Twelve copper vanes, 1 mm thick and 30° apart, stand like spokes in the cooled baffle of an oil diffusion pump, and this part joins their inner ends and stops oil vapour from flying straight up the middle. Each vane's inner edge is upright, 20 mm high and 9 mm from the pump's axis, with its top level with the hub's top face as datum; at assembly each vane must be free to slide outward until its foot touches the water-cooled liner of 112 mm bore, and only then is it fixed. The hub works in high vacuum and oil vapour, loses its heat mainly through the vanes, carries little but its own weight, has 44 mm of free height below the datum, and is needed 200 times a year.

The hub has no cooling of its own, so it is copper, like the vanes that carry its heat away. It is turned from bar, slotted on a mill and nickel-plated to protect the copper.

A solid core 17 mm across runs the full 20 mm of the vanes' height and blocks the straight way up the middle. It stands 0.5 mm inside their edges.

At the top, a flange 24 mm across and 4 mm thick holds the vanes. Its twelve slots are 1.1 mm wide, which leaves 0.1 mm for braze round a 1 mm vane. They are open at the rim, so each vane can slide out to the liner before brazing. Each slot then grips 3 mm of the vane's length.

The slots are cut 4.3 mm deep, just through the flange, so that no skin is left under them. A low crown, 0.5 mm high, finishes the top.

Slots alone would leave twelve pinholes straight up. Between the core and each vane's edge the slot is open right through the flange, 1.1 mm wide and 0.5 mm long, which makes 6.6 mm² in all. A separate copper ring 0.5 mm thick, with a bore of 16.2 mm and 20 mm across, covers them. It reaches 0.4 mm inward past the holes and 1 mm out over the vanes. Nickel-plated like the hub, it is laid round the crown once the vanes are out against the liner, and brazed on with them. The ring is a piece of its own, one to each hub, so the model shows the hub without it. The crown is 16 mm across at its foot and centres the ring with 0.1 mm to spare all round.

The model, in CadQuery:

```python
"""Vane hub."""

import cadquery as cq

BRAZE_GAP = 0.1
EDGE = 0.4
SHEET = 1  # thickness of a vane
HUB_D = 24
HUB_T = 4
HUB_CORE = 17
HUB_SLOT = 4.3
HUB_CROWN = 0.5  # centres the cover ring, a separate piece
VANES = 12
VANE_H = 20

hub_slots = (
    cq.Workplane("XY")
    .polarArray(HUB_CORE / 2 + 2, 0, 360, VANES)
    .slot2D(4 + SHEET + BRAZE_GAP, SHEET + BRAZE_GAP)
    .extrude(-HUB_SLOT)
)

result = (
    cq.Workplane("XZ")
    .polyline([
        (0, -VANE_H),
        (HUB_CORE / 2 - EDGE, -VANE_H),
        (HUB_CORE / 2, -VANE_H + EDGE),
        (HUB_CORE / 2, -HUB_T),
        (HUB_D / 2, -HUB_T),
        (HUB_D / 2, 0),
        (16 / 2, 0),
        (15 / 2, HUB_CROWN),
        (0, HUB_CROWN),
    ])
    .close()
    .revolve(360, (0, 0, 0), (0, 1, 0))
    .cut(hub_slots)
)
```
